Under a polisher's deck, a guard of 1.5 mm steel sheet surrounds the platen's belt drive, and this plate closes it from below against fingers. From the platen's axis, at the lower edge of the guard's walls, their outside is 267 mm wide and ends 133.5 mm away from the motor in corners of 111.5 mm radius; toward the motor it narrows at 45° between 188 and 226 mm to a width of 190 mm, the motor stool's cheeks begin at 251 mm, and the stool's plate lies 5 mm lower from 241 mm on. A water union 42 mm across its corners turns on the axis; for service it comes off, but a 9.5 mm coolant tube stays hanging there while guard and floor slide 70 mm away from the motor and then drop; 30 a year.

The plate must close the guard and still come off past a tube that stays in place. It is a flat blank, laser cut from 1.52 mm DC01, the guard's own gauge, then welded to the guard and powder coated with it.

Its outline follows the walls and stands up to 1.5 mm proud of them, a ledge for the weld. Toward the motor it ends at 249 mm, 2 mm short of the stool's cheeks. There it overlaps the stool's plate by 8 mm, with 3.4 mm between them, too little for a finger.

A 48 mm hole gives the union 3 mm of clearance at its corners. From it a slot 11.5 mm wide runs toward the motor and ends 81.5 mm from the axis. When the guard slides off the stool by 70 mm, the tube travels along this slot with 1 mm at each side. Without it, the tube would have to be taken out first.

The bare slot would fail against fingers: beyond the hole it is open for 57 mm, 11.5 mm wide, and the platen's pulley turns only 12 mm above the plate. So the plate has two 5.4 mm holes for M4 self-clinching nuts on its upper face, 59 mm from the axis and 16 mm to each side of the slot's middle. The nuts are pressed in before the plate is welded to the guard, and their threads are plugged while it is coated. They hold a cover of the same sheet, 70 x 45 mm, screwed on from below with M4 x 8 screws, whose tips stay 7 mm below the pulley; it closes the slot from 24 to 94 mm from the axis, and comes off after the union, before the guard slides. The cover is a piece of its own, asked of the guard's designer, with two 4.5 mm holes 32 mm apart across the middle of its length. The drive must not run without it.

CAD program (CadQuery, mm):

```python
"""Guard floor.

The origin lies on the platen's axis at the deck's top, 290 mm above the lower edge of the guard's walls; the motor is toward -X.
"""

import cadquery as cq

BELT_SPAN = 341
STOOL = 200
STOOL_CHEEK_T = 12.7
GUARD_R = 132
GUARD_ROLL_R = 110
GUARD_ZS = (-290, -42)
GUARD_X = 50 - BELT_SPAN
STOOL_CHEEK_W, GUARD_NECK = STOOL - 20, STOOL / 2 - STOOL_CHEEK_T / 2
GUARD_SHIFT, GUARD_SLOT_W = 70, 11.5  # the guard slides so far off the stool before it drops
COVER_T = 1.52
CLINCH_HOLE = 5.4  # for a self-clinching nut M4
SLOT_NUTS = [(-59, -16), (-59, 16)]  # they hold the cover that shuts the slot against fingers


def guard_outline(start, grow=0):
    """From the stool round the platen's pulley and back."""
    neck, r = GUARD_NECK + grow, GUARD_R + grow
    side = [(start, neck), (GUARD_X + 65, neck), (GUARD_X + 65 + r - neck, r), (r, r)]
    return side + [(x, -y) for x, y in side[::-1]]


slot_length = GUARD_SHIFT + GUARD_SLOT_W

result = (
    cq.Workplane("XY", origin=(0, 0, GUARD_ZS[0] - COVER_T))
    .polyline(guard_outline(STOOL_CHEEK_W / 2 + 2 - BELT_SPAN, 2 * COVER_T))
    .close()
    .extrude(COVER_T)
    .edges("|Z and >X")
    .fillet(GUARD_ROLL_R + 2 * COVER_T)
    .faces(">Z")
    .workplane(origin=(0, 0, GUARD_ZS[0]))
    .hole(48)
    .center(-slot_length / 2, 0)
    .slot2D(slot_length, GUARD_SLOT_W)  # passes the coolant tube
    .cutThruAll()
    .faces(">Z")
    .workplane(origin=(0, 0, GUARD_ZS[0]))
    .pushPoints(SLOT_NUTS)
    .hole(CLINCH_HOLE)
)
```
